Where the roof of a bolt former's enclosure steps up to a taller front housing, a member is needed to close the step and carry the edge of the upper roof. It spans 2,300 mm between two wall panels, rests at one end on a beam whose top is 2,397.7 mm above the floor, and meets the underside of the removable roof sheet 100 mm higher; that sheet puts about 150 N on it and has a 5.5 mm hole at mid-span, 29.6 mm in from the lintel's face on the low side. A sliding hood passes 32 mm below, so nothing may hang down, yet five air hoses of 6 mm must be led along the whole span; yearly need, 20.

A long, lightly loaded span with hoses to carry suits a channel. It is laser-cut from 2.28 mm S235 sheet, folded and painted: 100 mm high to fill the step, with 50 mm flanges turned toward the taller housing. The short ends are folded too, which gives faces to weld to the wall panels.

With the roof's 150 N and 80 N of its own weight it sags 5 x 230 x 2,300³/(384 x 210,000 x 690,000) = 0.25 mm, so the hood's 32 mm stays free.

The lower flange doubles as a hose tray. Eight pairs of 12 x 5 mm slots, 270 mm apart, leave a 14 mm bridge between them. A cable tie goes round each bridge and holds the hoses on top of the flange, out of the hood's way.

One M5 thread in the middle of the top flange takes the roof's screw. It is cut straight into the sheet, nearly three turns deep, so no nut has to be held from below.

The part in CadQuery (millimetres):

```python
"""Lintel."""

import cadquery as cq

SHEET = 2.28
TUBE_WALL = 3
STEP_X = 880
NEAR_Y = -1380
FEED_Y = 1020
ROOF = 2400
HIGH_ROOF = 2500
FLANGE = 50
BEND = 2 * SHEET  # at a corner one panel stops short by the bend of the other


def block(xs, ys, zs):
    size = [s[1] - s[0] for s in (xs, ys, zs)]
    return cq.Workplane("XY", origin=(xs[0], ys[0], zs[0])).box(*size, centered=False)


def tray(w, h, depth=FLANGE, t=SHEET):
    """A panel from the origin along x and z, its face at y = 0, all four edges folded toward +y; the flanges meet for a corner weld."""
    gap, relief = t + 0.2, 2.5 * t
    xs, zs = (relief, w - relief), (relief, h - relief)

    # Bends have an inside radius of one thickness
    ends = block((0, w), (0, depth), zs).edges("|Z and <Y").fillet(2 * t)
    ends = ends.cut(block((t, w - t), (t, depth), zs).edges("|Z and <Y").fillet(t))
    sides = block(xs, (0, depth), (0, h)).edges("|X and <Y").fillet(2 * t)
    sides = sides.cut(block(xs, (t, depth), (t, h - t)).edges("|X and <Y").fillet(t))
    body = ends.union(sides)

    for x in (0, w - t):
        body = body.union(block((x, x + t), (relief, depth), (gap, h - gap)))
    for z in (0, h - t):
        body = body.union(block((gap, w - gap), (relief, depth), (z, z + t)))
    return body


def on_lintel(x, y):
    """A place in the machine's plan, as x and y of the lintel."""
    return FEED_Y - FLANGE - y, x - (STEP_X - BEND)


FRONT_ROOF_SCREW = (STEP_X + 25, (NEAR_Y + FEED_Y) / 2)
SCREW_D = 5
TIE_SLOT = (12, 5)
TIE_BRIDGE = 14
LINTEL_TIES = [(STEP_X + 25, y) for y in range(750, -1200, -270)]

height = HIGH_ROOF - ROOF
lintel = tray(FEED_Y - NEAR_Y - 2 * FLANGE, height)

# Tapped hole for the roof's screw
lintel = lintel.cut(
    cq.Workplane("XY", origin=(0, 0, height))
    .pushPoints([on_lintel(*FRONT_ROOF_SCREW)])
    .circle(SCREW_D / 2)
    .extrude(-TUBE_WALL)
)

# A tie goes round the bridge between each pair of slots
offset = (TIE_BRIDGE + TIE_SLOT[1]) / 2
ties = [on_lintel(*at) for at in LINTEL_TIES]
lintel = lintel.cut(
    cq.Workplane("XY")
    .pushPoints([(x, y + side) for x, y in ties for side in (-offset, offset)])
    .rect(*TIE_SLOT)
    .extrude(1.5 * SHEET, both=True)
)

result = lintel
```
